Our plush cat hangs from a bag by a braided cord, 4 mm thick. You are designing the link between cord and head, one per toy, 50,000 a year.

The datum is the axis of a fixed bar, 3.8 mm across, in a pocket 9.2 mm wide. The pocket's floor leaves 1.1 mm free below the bar, and the edge of the crown above leaves as much in front of it. The fur stands 11.6 mm above the axis and slopes down toward the back; 11.6 mm behind the bar it is only 6.4 mm above. The link leaves through a gap in a dart that runs from front to back. Outside the fur it must hold three passes of the cord side by side, running left to right, and keep them from slipping. The pull is 90 N, upward. Nothing hard may be felt through the coat, and the cord is laid in last.

A metal ring would be felt through the fur, so I use webbing, 8 mm wide and 0.5 mm thick, cut to about 83 mm and folded into a closed loop. It has 0.6 mm free at each side of the pocket. Two legs share the 90 N, which gives 45 / (8 × 0.5) = 11 MPa.

From the bar the tape rises, then bends back and runs level, 6.4 mm above the axis. The three cords lie at 15.3, 19.4 and 23.5 mm behind the bar, all clear of the fur. The legs are 3.9 mm apart, so they grip the 4 mm cord lightly while it is sewn.

The ends lap by 12 mm beneath the cords. The loop can stay open until the cord is in, and then bar tacks close it and fix all three passes. Those tacks need a pull test.

CAD program (OpenSCAD, mm):

```openscad
// Anchor tape. Webbing round the rear shell's bar and the lanyard, lapped and bar-tacked through the cord

$fn = 96;

// webbing
TAPE_W = 8;
TAPE_T = 0.5;
TAPE_LAP_GAP = 0.05;

// the limp tape stands up from the bar and lies back on the pile
ANCHOR_R = 1.95;
ANCHOR_RISE = 2.4;
ANCHOR_BEND = 4;
ANCHOR_RUN = 19.5;
ANCHOR_LAP = 12;

r = ANCHOR_R + TAPE_T / 2;

// The tape's middle line from its inner end: each straight, then the radius and angle of the fold that follows it.
anchor_folds = [
    [ANCHOR_RUN, ANCHOR_BEND - r, 90],
    [ANCHOR_RISE, r, -180],
    [ANCHOR_RISE, ANCHOR_BEND + r, -90],
    [ANCHOR_RUN, r + (TAPE_T + TAPE_LAP_GAP) / 2, -180]
];

function along(way) = [cos(way), sin(way)];
function left(way) = [-sin(way), cos(way)];

// Points of the middle line, each with the tape's direction there in degrees.
function middle_line(end, way, i = 0) =
    i == len(anchor_folds)
    ? [[end, way], [end + ANCHOR_LAP * along(way), way]]
    : let (
        straight = anchor_folds[i][0],
        angle = anchor_folds[i][2],
        radius = anchor_folds[i][1] * sign(angle),
        centre = end + straight * along(way) + radius * left(way),
        steps = ceil($fn * abs(angle) / 360)
    )
    concat(
        [[end, way]],
        [for (k = [0 : steps - 1])
            let (a = way + angle * k / steps)
            [centre - radius * left(a), a]],
        middle_line(centre - radius * left(way + angle), way + angle, i + 1)
    );

module trace(line, line_width) {
    n = len(line);
    polygon(concat(
        [for (p = line) p[0] + line_width / 2 * left(p[1])],
        [for (i = [n - 1 : -1 : 0]) line[i][0] - line_width / 2 * left(line[i][1])]
    ));
}

module tape() {
    start = [ANCHOR_BEND + ANCHOR_RUN, ANCHOR_RISE + ANCHOR_BEND - r];
    linear_extrude(height = TAPE_W, center = true)
        trace(middle_line(start, 180), TAPE_T);
}

tape();
```
